Background: each joint of a rental robot has a circuit board at its rear end. A technician must get at it with hand tools, and drinks must stay out.

Measured from the housing's rear face:
- The housing is 96 mm across, with a 90 mm bore 12 mm deep.
- Three countersunk M3 screws come in radially through its wall, 4.8 mm from the face, 120° apart.
- The board is 76 mm across and lies at least 3.4 mm inside the face. Its wires stand out up to 3.4 mm beyond the face.
- An O-ring, 87 × 1.5 mm, is to seal the bore.
- The closed end is in full view and gets knocked in transport.
- After months in place the cover may stick, and it must come off without damage.
- 450 a year.

The cover plugs a round bore and is held from the side, so no screws show on its end. I turn it from 6061-T6, inside first, and paint only its end and rim: the spigot has 0.05 mm of room on each side, which paint would fill. It is tougher against knocks than thin plastic, and needs no mould.

The spigot is 89.9 mm across and 11 mm long. Its 80 mm bore clears the board by 2 mm all round and leaves 5 mm of wall for the three M3 threads. The hollow runs 6 mm past the joint face, so the wires have 2.6 mm to spare under a 2 mm end wall.

The O-ring's groove is 87.6 mm at its floor. That leaves 1.2 mm for a 1.5 mm cord, a squeeze of one fifth. It lies deeper than the screws, so water that creeps in round their heads is also stopped. But the ring slides past the housing's three screw holes whenever the cap goes in or out, so their inner edges must be rounded and the ring greased, or they can cut it. The threads run through to the hollow, so thread locker seals them.

The outer edge is rounded by 2 mm. Two notches, 1.5 mm deep, take a screwdriver at the seam to lift a stuck cap.

CAD program (OpenSCAD, mm):

```openscad
// Large cap.

$fn = 240;

eps = 0.01;

EDGE = 0.5;  // lead-in chamfer
barrel = 96;
cap = 8;
cap_round = 2;
cap_seat = 90;
cap_spigot = 11;
cap_bore = 80;
cap_wall = 2;
m = 3;
CAP_ANGLE = 60;
PRY_CUTTER = 8;  // notches that take a screwdriver to lift a cap
PRY_DEEP = 1.5;

// Places on a bolt circle.
module circle_of(count, diameter, z, start = 0)
    for (k = [0 : count - 1])
        rotate([0, 0, start + 360 * k / count])
            translate([diameter / 2, 0, z])
                children();

// Places round a cylinder; each one's z points radially outward.
module spokes(count, diameter, z, start = 0)
    circle_of(count, diameter, z, start)
        rotate([0, 90, 0])
            children();

module cap_section() {
    seat = (cap_seat - 0.1) / 2;
    rim = 0.3;
    polygon(concat(
        [[0, -cap]],
        [for (a = [-90 : 5 : 0])
            [barrel / 2 - cap_round + cap_round * cos(a), -cap + cap_round + cap_round * sin(a)]],
        [
            [barrel / 2, -rim],
            [barrel / 2 - rim, 0],
            [seat, 0],
            [seat, cap_spigot - EDGE],
            [seat - EDGE, cap_spigot],
            [cap_bore / 2 + EDGE, cap_spigot],
            [cap_bore / 2, cap_spigot - EDGE],
            [cap_bore / 2, cap_wall - cap],
            [0, cap_wall - cap]
        ]
    ));
}

// for a 1.5 cord, squeezed by a fifth
module cap_groove()
    translate([cap_seat / 2 - 1.2, cap_spigot - 3.5])
        square([4, 2.1]);

module cap_holes() {
    thread = (cap_seat - cap_bore) / 2 + 0.5;
    spokes(3, cap_seat, 1.6 * m, CAP_ANGLE)  // outside the O-ring
        translate([0, 0, -thread])
            cylinder(d = m, h = thread);
}

module pry_notches()
    circle_of(2, cap_seat + PRY_CUTTER + 0.8, -PRY_DEEP, CAP_ANGLE + 30)
        cylinder(d = PRY_CUTTER, h = PRY_DEEP + eps);

difference() {
    rotate_extrude()
        difference() {
            cap_section();
            cap_groove();
        }
    cap_holes();
    pry_notches();
}
```
